Background: the forearm of a robot arm links a reducer at the elbow to the wrist. It rolls 270 degrees each way, with its wiring inside.

Datum: the reducer's output face.
- The output is 100 mm across, with eight M6 threads on a 57 mm circle and a 6 mm pin hole 28.5 mm from the axis. A cable tube's 48 mm flange lies loose in its face and must be held in.
- The reducer's case, 115 mm across, ends 5 mm behind.
- A seal ring, 130 mm bore and 153 mm outside, mounts 4 mm behind it, with four M4 on 141.5 mm.
- The wrist's square plate, 82 mm, lies 263 mm ahead. It has a 68 mm spigot, four M5 on a 58 mm square and a 4 mm dowel at (21.5, 32).
- Old grease must leave beside the output.
- Load: 177 N, 682 mm ahead, and 85 N m of roll.
- Spray outside; 200 a year.

The output screws can be driven only from inside, through the wrist's end, and that decides the shape. Their heads sweep 57 + 10 = 67 mm, so they pass straight through the 68 mm mouth that the wrist plate's spigot needs anyway.

The body is a hollow cone from 153 mm down to an 82 mm square, with four flats that meet the plate. I sand cast it in A356 and mill both ends. The 5 mm wall is there for the casting's sake: just behind the end wall, 177 N × 0.44 m gives only about 2 MPa.

Metal is thick where screws need it. There is a 12 mm web under the M6 heads, and a 20 mm end wall for the M5 threads. The web's cable hole is 44 mm, smaller than the tube's flange, so the web traps it. A drilled well and a side hole with an M6 thread let the old grease out.

CAD program (FreeCAD, mm):

```python
"""Forearm. z runs along its axis towards the wrist, and the reducer's output face lies at z = 128."""

import math
import FreeCAD as App
import Part
from FreeCAD import Vector


def circle_of(count, diameter, first=0):
    turns = [math.radians(first + 360 * k / count) for k in range(count)]
    return [(diameter / 2 * math.cos(t), diameter / 2 * math.sin(t)) for t in turns]


def corners_of(width, height, x=0, y=0):
    return [(x + i * width / 2, y + j * height / 2) for i, j in ((1, 1), (-1, 1), (-1, -1), (1, -1))]


STOCK = 2.5  # machining stock on castings
DRAFT = math.tan(math.radians(1.2))
LEAD = 0.5  # lead-in chamfer
MILLED_PLAY = 0.12
PITCH = {4: 0.7, 5: 0.8, 6: 1}
CLEAR = {6: 6.6}
SMALL_OUTLET_R = 55
SMALL_NOSE, SMALL_OUT = 123, 128
SMALL_CASE_D, SMALL_OUT_D = 115, 100
SMALL_SCREW, SMALL_SCREWS = 6, 8
SMALL_OUT_PCD, SMALL_SEAL_D, SMALL_WAY_D = 57, 130, 44
WEB = 12  # of a link, under the screws into a reducer's output
DOWEL_D, DOWEL_LENGTH = 6, 14
DIAMOND_LENGTH = 7.5
OUTLET_D, OUTLET_LEVEL, OUTLET_THREAD = 6, 3, 9  # in the link, beyond the reducer; open while greasing, so that new grease drives the old out
BAND_D = 153
BAND_END = 124
BAND_PCD = 141.5
CONE_START, FLAT_START, CONE_END, CONE_END_D, FLAT_BLEND = 138, 141, 391, 108, 6
FOREARM_WALL, FOREARM_MOUTH, FOREARM_END_WALL, SEAT_PAD_D = 5, 68, 20, 71
NECK_PLATE = 82
NECK_SCREWS = 58
NECK_DOWEL = (21.5, 32)


def turned(points):
    """The half section (radius, z) revolved."""
    wire = Part.makePolygon([Vector(r, 0, z) for r, z in [*points, points[0]]])
    return Part.Face(wire).revolve(Vector(0, 0, 0), Vector(0, 0, 1), 360)


def bore(start, steps):
    """A stepped bore, with a lead-in at the mouth of each step."""
    section = [(0, start)]
    mouth = start
    for d, floor in steps:
        lead = math.copysign(LEAD, floor - mouth)
        section += [(d / 2 + LEAD, mouth), (d / 2, mouth + lead), (d / 2, floor)]
        mouth = floor
    return turned([*section, (0, mouth)])


def holes(points, d, start, end, kind="drill"):
    """A blind thread is drilled three pitches deeper, a blind reamed hole 1.5 mm."""
    way = math.copysign(1, end - start)
    section = [(0, start), (d / 2, start), (d / 2, end)]
    if kind == "tap":
        drill = d - PITCH[d]
        section += [(drill / 2, end), (drill / 2, end + way * 3 * PITCH[d])]
    if kind == "ream blind":
        drill = d - 0.2
        section += [(drill / 2, end), (drill / 2, end + way * 1.5)]
    hole = turned([*section, (0, section[-1][1])])
    return [hole.translated(Vector(x, y, 0)) for x, y in points]


def grease_outlet(skin):
    """A well behind the joint's seal, and the way from it out through the link's side, at the radius skin."""
    level = SMALL_OUT + OUTLET_LEVEL
    drill = OUTLET_D - PITCH[OUTLET_D]
    well = holes([(-SMALL_OUTLET_R, 0)], OUTLET_D, SMALL_NOSE + 1, level + OUTLET_D / 2)
    way_out = turned([(0, skin), (OUTLET_D / 2, skin), (OUTLET_D / 2, skin - OUTLET_THREAD),
                      (drill / 2, skin - OUTLET_THREAD), (drill / 2, SMALL_OUTLET_R), (0, SMALL_OUTLET_R)])
    outward = App.Placement(Vector(0, 0, level), App.Rotation(Vector(0, 1, 0), -90))
    return [*well, way_out.transformed(outward.toMatrix())]


def output_seat():
    """What a link has for a reducer's output: pilot, cable way, screws and dowel."""
    steps = [(SMALL_CASE_D + 3, SMALL_NOSE + 1), (SMALL_OUT_D, SMALL_OUT), (SMALL_WAY_D, SMALL_OUT + WEB + STOCK + 1)]
    output_points = circle_of(SMALL_SCREWS, SMALL_OUT_PCD, 180 / SMALL_SCREWS)
    return [bore(SMALL_NOSE - 1, steps),
            *holes(output_points, CLEAR[SMALL_SCREW], SMALL_OUT, SMALL_OUT + WEB + STOCK),
            *holes([(0, SMALL_OUT_PCD / 2)], DOWEL_D, SMALL_OUT, SMALL_OUT + DOWEL_LENGTH - DIAMOND_LENGTH, "ream blind")]


BAND_POINTS = circle_of(4, BAND_PCD, 45)
NECK_POINTS = corners_of(NECK_SCREWS, NECK_SCREWS)
FOREARM_ROOT = [*output_seat(), *holes(BAND_POINTS, 4, BAND_END, BAND_END + 9, "tap")]
FOREARM_OUTLET = grease_outlet(BAND_D / 2 + 0.5)
FOREARM_TIP = [bore(CONE_END, [(FOREARM_MOUTH, CONE_END - FOREARM_END_WALL - 1)]),
               *holes(NECK_POINTS, 5, CONE_END, CONE_END - 13.5, "tap"),
               *holes([NECK_DOWEL], 4, CONE_END, CONE_END - 8, "ream blind")]


def forearm_cone(start, end, inset=0):
    """A cone with four flats, which meet the neck plate's square."""
    def radius(z):
        return BAND_D / 2 - inset + (CONE_END_D - BAND_D) / 2 * (z - CONE_START) / (CONE_END - CONE_START)

    def across(z):
        widest = 2 * radius(FLAT_START)
        return widest + (NECK_PLATE - 2 * inset - widest) * (z - FLAT_START) / (CONE_END - FLAT_START)

    if inset:
        cone = Part.makeCone(radius(start), radius(end), end - start, Vector(0, 0, start))
        cone = cone.makeFillet(6, [e for e in cone.Edges if e.BoundBox.ZMax < start + 1])
    else:
        cone = turned([(0, start), (BAND_D / 2 + (CONE_START - start) * DRAFT, start), (BAND_D / 2, CONE_START),
                       (radius(end), end), (0, end)])
        # the seam lies between two flats, clear of their blends
        cone = cone.rotated(Vector(0, 0, 0), Vector(0, 0, 1), 45)
    squares = []
    for z in (start - 1, end + 1):
        corners = [Vector(x, y, z) for x, y in corners_of(across(z), across(z))]
        squares.append(Part.makePolygon([*corners, corners[0]]))
    return cone.common(Part.makeLoft(squares, True, True))


def forearm_outside():
    cone = forearm_cone(SMALL_NOSE - 1 - STOCK, CONE_END + STOCK)
    edges = [e for e in cone.Edges
             if CONE_START + 1 < e.CenterOfMass.z < CONE_END and not isinstance(e.Curve, Part.Line)]
    return cone.makeFillet(FLAT_BLEND, edges)


def forearm_room():
    room = forearm_cone(CONE_START, CONE_END - FOREARM_END_WALL, FOREARM_WALL)
    pad = Part.makeCylinder(SEAT_PAD_D / 2, SMALL_OUT + WEB - CONE_START + 1, Vector(0, 0, CONE_START - 1))
    return room.cut(pad)


spigot, face = (SMALL_SEAL_D - MILLED_PLAY) / 2, SMALL_NOSE - 1
forearm = forearm_outside().cut(forearm_room())
forearm = forearm.common(turned([(0, face), (spigot - LEAD, face), (spigot, face + LEAD), (spigot, BAND_END),
                                 (BAND_D, BAND_END), (BAND_D, CONE_END), (0, CONE_END)]))
forearm = forearm.cut([*FOREARM_ROOT, *FOREARM_TIP, *FOREARM_OUTLET])

result = forearm
Part.show(result)
```
